This is the body of a single-use freezing vial. Heights are from the bench; angles run anticlockwise from above.

- Holds 1.8 mL, marked from 0.5 mL in 0.1 mL steps; contents visible.
- Cap screws inside: right hand, one start, lead 3.2 mm, crest 10.8 mm, root 9.6 mm, crest width 1.5 mm, flanks 25 degrees. Tight, its thread's middle is at 32.7 mm at 0 degrees; its flat end is at 31.2 mm, -180 to -70 degrees. Plug tip: 30.7 mm.
- Cap's flange at 39.8 mm squeezes a 10.5 x 11.8 x 1.4 mm ring onto the tube by about a fifth, held down all round. The tube stops overtightening.
- Pipette needs 8.5 mm clear above 0.3 mL.
- Greatest diameter 12.6 mm.
- Stands alone; a rack made to suit holds it against 150 N·mm.
- -196 to 121 °C, DMSO, 95 kPa.
- 10 million a year.

Clear medical polypropylene stands the DMSO and 121 °C, and the quantity pays for an injection mould with an unscrewing core.

The flange height less a 1.1 mm squeezed ring puts the middle of the rim at 38.7 mm. The rim slopes inward by 25 degrees to keep a wet ring from sliding off. Inside, a ridge reaches in to 9.9 mm and overlaps the cap's thread by 0.45 mm a side for a whole turn. A ledge at 31.1 mm stops the thread's flat end after 0.1 mm of overtightening.

The bore tapers from 9.9 to 9.5 mm, never wider than the ridge's crest, so the core can pass out. Six drafted fins hold the tube while it unscrews, and later in the rack. Their soles arch up by 0.9 mm, which leaves room for the gate's clipped stub. Ticks 0.06 mm deep sit at each volume's computed level; 1.8 mL comes at 28.2 mm, below the plug.

The part in CadQuery (millimetres):

```python
"""Tube."""

import math
import cadquery as cq

DRAFT = 0.7
TUBE_D = 12.4  # cryovial standard: goes into holes from 12.7 and a 10 x 10 cryobox
TUBE_MID_D, TUBE_LOW_D = 12.3, 11.6  # under the thread and above the round bottom
MOUTH_D = 11  # root of the thread, parallel on a core that unscrews
BORE_D = 9.9  # top of the bore and crest of the ridge, so that the core passes out through the ridge
BOWL_D, BOWL_Z = 9.5, 6.8  # where the round bottom begins
RIM_Z, RIM_R = 38.7, 0.1
RIM_DISH = 25  # the rim slopes inward, so that a wet ring is not squeezed off it
STEP_Z, STEP_W, STEP_H = 6.9, 0.1, 0.3
FINS, FIN_ANGLE = 6, 19
FIN_T, FIN_R = 0.8, 0.25
FOOT_D, TOE_R = 11, 0.6
ARCH_D, ARCH_H = 6.2, 0.9
TICKS = range(500, 1801, 100)
LONG_TICKS = (500, 1000, 1500, 1800)
TICK_END, TICK_ARC, LONG_TICK_ARC = -71, 23, 39
TICK_R, TICK_DEPTH = 0.3, 0.06
PITCH = 3.2
FLANK = 25
RUN_OUT = 10
THREAD_D = 10.8
THREAD_W, RIDGE_W = 1.5, 0.8  # crests of the cap's thread and of the tube's ridge
THREAD_Z = 32.7  # middle of the cap's thread at 0 degrees
RIDGE_TO = 180
RIDGE_FROM = -420
TUBE_BLUNT, TUBE_BLUNT_Z = (60, 140), 31.8  # the groove is filled where it would close to a wedge above the ledge
SPARE = 0.1  # ribs reach so far into the wall, and past the crest to which they are trimmed
FLANK_GAP = 0.02
STOP_GAP = 0.1  # overtightened, the thread's flat end lands on the tube's ledge at 29% squeeze
THREAD_END_Z = 31.2
LEDGE_Z = THREAD_END_Z - STOP_GAP
RIDGE_Z = THREAD_Z + (THREAD_W + RIDGE_W) / 2 + (THREAD_D - BORE_D) / 2 * math.tan(math.radians(FLANK)) + FLANK_GAP


def lean(height, angle=DRAFT):
    return height * math.tan(math.radians(angle))


def rise(angle):
    return PITCH * angle / 360


def level(microlitres):
    """Height to which this volume fills the round bottom and the conical bore."""
    r, taper = BOWL_D / 2, (BORE_D - BOWL_D) / 2 / (LEDGE_Z - BOWL_Z)
    cone = microlitres - 2 / 3 * math.pi * r**3
    return BOWL_Z + ((r**3 + 3 * taper * cone / math.pi) ** (1 / 3) - r) / taper


def helical_rib(root_r, crest_r, crest_w, z, start, end):
    """A trapezoidal rib between two angles, at height z at 0 degrees; each end runs out into the wall."""
    spare = math.copysign(SPARE, crest_r - root_r)
    root_r, crest_r, crest_w = root_r - spare, crest_r + spare, crest_w - 2 * lean(SPARE, FLANK)

    def turn(angle, height=0):
        return cq.Location((0, 0, height + rise(angle)), (0, 0, 1), angle)

    def section(angle, share=1):
        depth, top = (crest_r - root_r) * share, crest_w * (1 + share) / 4
        foot = top + lean(abs(depth), FLANK)
        outline = cq.Wire.makePolygon(
            [
                cq.Vector(root_r, 0, -foot),
                cq.Vector(root_r + depth, 0, -top),
                cq.Vector(root_r + depth, 0, top),
                cq.Vector(root_r, 0, foot),
            ],
            close=True,
        )
        return outline.moved(turn(angle, z))

    count = math.ceil((end - start) / 180)
    arc = (end - start) / count
    helix = cq.Wire.makeHelix(PITCH, rise(arc), root_r, cq.Vector(0, 0, z))
    length = cq.Solid.sweep(section(0), [], helix, True, True)
    lengths = [length.moved(turn(start + k * arc)) for k in range(count)]
    return lengths + [cq.Solid.makeLoft([section(a), section(b, 0.05)]) for a, b in ((start, start - RUN_OUT), (end, end + RUN_OUT))]


def sector(r0, r1, z0, z1, start, end):
    """A block that fills a thread's groove between two angles."""
    r0, r1 = r0 - 2 * SPARE, r1 + 2 * SPARE
    return (
        cq.Workplane("XZ")
        .polyline([(r0, z0), (r1, z0), (r1, z1), (r0, z1)])
        .close()
        .revolve(end - start, (0, 0, 0), (0, 1, 0))
        .rotate((0, 0, 0), (0, 0, 1), start)
    )


plain_thread = False

ridge = helical_rib(MOUTH_D / 2, BORE_D / 2, RIDGE_W, RIDGE_Z, RIDGE_FROM, RIDGE_TO)
blunt = sector(BORE_D / 2, MOUTH_D / 2, LEDGE_Z - SPARE, TUBE_BLUNT_Z, *TUBE_BLUNT)
bottom_r, wall_z = TUBE_LOW_D / 2 - STEP_W, STEP_Z + STEP_H
near = cq.selectors.NearestToPointSelector

# star foot: drafted blades, trimmed to arched soles with round toes
tube = cq.Workplane()
for k in range(FINS // 2):
    top = FIN_T / 2 + lean(STEP_Z)
    blade = (
        cq.Workplane("YZ")
        .polyline([(-FIN_T / 2, 0), (FIN_T / 2, 0), (top, STEP_Z), (-top, STEP_Z)])
        .close()
        .extrude(TUBE_D / 2, both=True)
        .rotate((0, 0, 0), (0, 0, 1), FIN_ANGLE + k * 360 / FINS)
    )
    tube = tube.union(blade)
foot = (
    cq.Sketch()
    .polygon([(0, 0), (FOOT_D / 2, 0), (FOOT_D / 2 + lean(STEP_Z), STEP_Z), (0, STEP_Z), (0, 0)])
    .vertices(near((FOOT_D / 2, 0, 0)))
    .fillet(TOE_R)
)
arch_r = ((ARCH_D / 2) ** 2 + ARCH_H**2) / (2 * ARCH_H)
arch = cq.Workplane(origin=(0, 0, ARCH_H - arch_r)).sphere(arch_r)
tube = tube.intersect(cq.Workplane("XZ").placeSketch(foot).revolve(360, (0, 0, 0), (0, 1, 0)).cut(arch))
fin_edges = [e for face in tube.faces("%CONE").vals() for e in sorted(face.Edges(), key=lambda e: e.Length())[-2:]]
tube = tube.newObject(fin_edges).fillet(FIN_R)

# tapered body with round bottom, mouth and sealing rim
dish = lean((TUBE_D - MOUTH_D) / 4, RIM_DISH)
rim = (TUBE_D / 2, RIM_Z + dish), (MOUTH_D / 2, RIM_Z - dish)
half = (
    cq.Sketch()
    .polygon([(0, STEP_Z), (bottom_r, STEP_Z), (TUBE_LOW_D / 2, wall_z), (TUBE_MID_D / 2, LEDGE_Z), *rim,
              (MOUTH_D / 2, LEDGE_Z), (0, LEDGE_Z), (0, STEP_Z)])
    .vertices(near((*rim[0], 0)) + near((*rim[1], 0)) + near((MOUTH_D / 2, LEDGE_Z, 0)))
    .fillet(RIM_R)
)
bottom = cq.Workplane(origin=(0, 0, STEP_Z)).sphere(bottom_r, angle1=-90, angle2=0)
body = cq.Workplane("XZ").placeSketch(half).revolve(360, (0, 0, 0), (0, 1, 0)).union(bottom)
tube = tube.union(body)

# thread: the ridge rises out of the ledge, and the bore runs on through it as its crest
if not plain_thread:
    tube = tube.union(cq.Workplane().newObject(ridge)).union(blunt)
bowl_r = BOWL_D / 2
bore = (
    cq.Workplane("XZ")
    .moveTo(0, BOWL_Z - bowl_r)
    .threePointArc((bowl_r * math.sqrt(0.5), BOWL_Z - bowl_r * math.sqrt(0.5)), (bowl_r, BOWL_Z))
    .lineTo(BORE_D / 2, LEDGE_Z)
    .lineTo(BORE_D / 2, RIM_Z)
    .lineTo(0, RIM_Z)
    .close()
    .revolve(360, (0, 0, 0), (0, 1, 0))
)
tube = tube.cut(bore)

# scale: shallow, round-bottomed ticks
for volume in TICKS:
    z, arc = level(volume), LONG_TICK_ARC if volume in LONG_TICKS else TICK_ARC
    r = (TUBE_LOW_D + (TUBE_MID_D - TUBE_LOW_D) * (z - wall_z) / (LEDGE_Z - wall_z)) / 2
    tick = (
        cq.Workplane("XZ")
        .moveTo(r - TICK_DEPTH + TICK_R, z)
        .circle(TICK_R)
        .revolve(arc, (0, 0, 0), (0, 1, 0))
        .rotate((0, 0, 0), (0, 0, 1), TICK_END - arc)
    )
    tube = tube.cut(tick)

result = tube
```
